The right half of a drone's tail, a V upside down, needs its outer surface. Ribs set the inside: a symmetrical section, chord 153 mm at the lower end and 110 mm at the upper, 814 mm apart, with the nose 36 mm further forward at the upper end and straight lines between. Two control flaps in a row, 740 mm long together, start 42 mm from the lower end and hinge about 35 mm ahead of the trailing edge. Two servos go in from the outer face, 319 and 640 mm from the lower end, with their middles 53.5 and 40.5 mm ahead of the hinge. Each measures 43 mm over its tabs and 35 mm along the span, under a cover of 52 × 66 mm. Their arms, 3 mm thick and 19 mm long, come out of the opposite face and swing 25 degrees each way. Air load is about 60 N. 100 a year, used outdoors.

Straight lines from rib to rib, with no twist on the way, mean that sheet can follow the shape, so the skin is ASA, laser-cut flat and bent hot over a form. It is one piece, folded round the nose, with its two rear edges closed by adhesive. The sheet is 0.8 mm thick and has no liner.

All the openings are cut while it is flat. The flaps' bay goes through both faces and is 741 mm long, half a millimetre clear at each end. For the servos there are two ellipses of 46 × 58 mm in the outer face: wide enough for the 43 mm over the tabs, and 3 to 4 mm smaller all round than the covers, which hide them. In the other face are two slots of 24 × 5 mm. Where an arm crosses the skin it sweeps about 20 mm.

The part in CadQuery (millimetres):

```python
"""Right tail skin, drawn as the left one and mirrored. Its lower end is at y = -28, its upper end at y = -842; x runs aft, z toward the outer face."""

import math
import cadquery as cq

SKIN = 0.8
EDGE_CUT = 0.6
TAIL_FOIL = [(36.3, -9.5, 188), (7.3, -6.2, 28), (-3.4, 0, 3.6), (7.3, 6.2, 28), (36.3, 9.5, 188)]
TAIL = ((28, 935, 153), (842, 899, 110))
RUDDER = (70, 740, 5.1, 3.2)  # both ruddervators of a panel
BLISTERS = ((969, 347), (951, 668))
BLISTER_HOLE = (46, 58)
END_PLAY = 0.5
THIN_SERVO = (30, 10, 35, 7.5)
ARM_T = 3
LINK_PLANE = 8
BALL_W = 5


def rounded_path(points, radii):
    """Lines through the points, with an arc at each inner corner."""
    edges, at = [], points[0]
    for a, p, b, r in zip(points, points[1:], points[2:], radii):
        u, v = (p - a).normalized(), (b - p).normalized()
        reach = r * math.tan(u.getAngle(v) / 2)
        start, end = p - u * reach, p + v * reach
        edges += [cq.Edge.makeLine(at, start), cq.Edge.makeTangentArc(start, u, end)]
        at = end
    return edges + [cq.Edge.makeLine(at, points[-1])]


def station(panel, y):
    share = (y - panel[0][0]) / (panel[1][0] - panel[0][0])
    return tuple(a + (b - a) * share for a, b in zip(*panel))


def mould_line(foil, at, grow=0.0, cut=EDGE_CUT):
    """Corners and radii from the lower trailing edge round the nose to the upper one, grown outward from the skin's inside."""
    y, nose, chord = at
    corners = [cq.Vector(nose + u * chord / 100, y, v * chord / 100) for u, v, _ in foil]
    edge = cq.Vector(nose + chord, y, 0)
    points = [edge + (corners[0] - edge).normalized() * cut, *corners, edge + (corners[-1] - edge).normalized() * cut]
    normals = [(b - a).normalized().cross(cq.Vector(0, 1, 0)) for a, b in zip(points, points[1:])]
    pairs = zip([normals[0], *normals], [*normals, normals[-1]])
    return [p + (a + b) * (grow / (1 + a.dot(b))) for p, (a, b) in zip(points, pairs)], [r + grow for *_, r in foil]


def skin_section(foil, at, outside=SKIN, inside=0.0):
    outer, outer_radii = mould_line(foil, at, outside)
    inner, inner_radii = mould_line(foil, at, inside)
    return cq.Wire.assembleEdges(
        [
            *rounded_path(outer, outer_radii),
            cq.Edge.makeLine(outer[-1], inner[-1]),
            *rounded_path(inner[::-1], inner_radii[::-1]),
            cq.Edge.makeLine(inner[0], outer[0]),
        ]
    )


def hinge_frame(foil, panel, surface):
    """The hinge axis as y from the flaps' lower end, with x aft along the middle of the trailing wedge."""
    lower, upper = (cq.Vector(u - 100, 0, v) for u, v, _ in (foil[0], foil[-1]))
    start, end = (cq.Vector(nose + chord, y, 0) for y, nose, chord in (station(panel, surface[0]), panel[1]))
    along = (end - start).normalized()
    lower, upper = ((way - along * way.dot(along)).normalized() for way in (lower, upper))
    half, ahead = lower.getAngle(upper) / 2, (lower + upper).normalized()
    return cq.Plane(
        origin=start + ahead * (surface[2] / math.sin(half)),
        xDir=ahead * -1,
        normal=along.cross(ahead),
    )


RUDDER_HINGE = hinge_frame(TAIL_FOIL, TAIL, RUDDER)


def cove(hinge, surface):
    return (
        cq.Workplane(hinge)
        .center(-surface[3], -END_PLAY)
        .box(120, surface[1] + 2 * END_PLAY, 80, centered=(False, False, True))
    )


def tail_servo_place(k):
    """Place in the hinge frame of the servo under cover k, its output parallel to the hinge and toward the upper end."""
    x, y, _ = RUDDER_HINGE.toLocalCoords(cq.Vector(*BLISTERS[k], 0)).toTuple()
    return round(x + THIN_SERVO[3] - THIN_SERVO[0] / 2), round(y) + 14


def blister_place(k):
    x, y = tail_servo_place(k)
    return x + THIN_SERVO[0] / 2 - THIN_SERVO[3], y - 14


def arm_place(k):
    x, y = tail_servo_place(k)
    return x, y + LINK_PLANE - (BALL_W + ARM_T) / 2


def make_left_tail_skin():
    skin = cq.Workplane(obj=cq.Solid.makeLoft([skin_section(TAIL_FOIL, at) for at in TAIL], True))
    blister_holes = (
        cq.Workplane(RUDDER_HINGE)
        .pushPoints([blister_place(k) for k in (0, 1)])
        .ellipse(BLISTER_HOLE[0] / 2, BLISTER_HOLE[1] / 2)
        .extrude(20)
    )
    # slots for the arms
    arm_slots = (
        cq.Workplane(RUDDER_HINGE)
        .pushPoints([arm_place(k) for k in (0, 1)])
        .rect(24 - 2 * 1.5, ARM_T + 2 - 2 * 1.5)
        .offset2D(1.5)
        .extrude(-20)
    )
    return skin.cut(cove(RUDDER_HINGE, RUDDER)).cut(blister_holes).cut(arm_slots)


result = make_left_tail_skin().mirror("XZ")
```
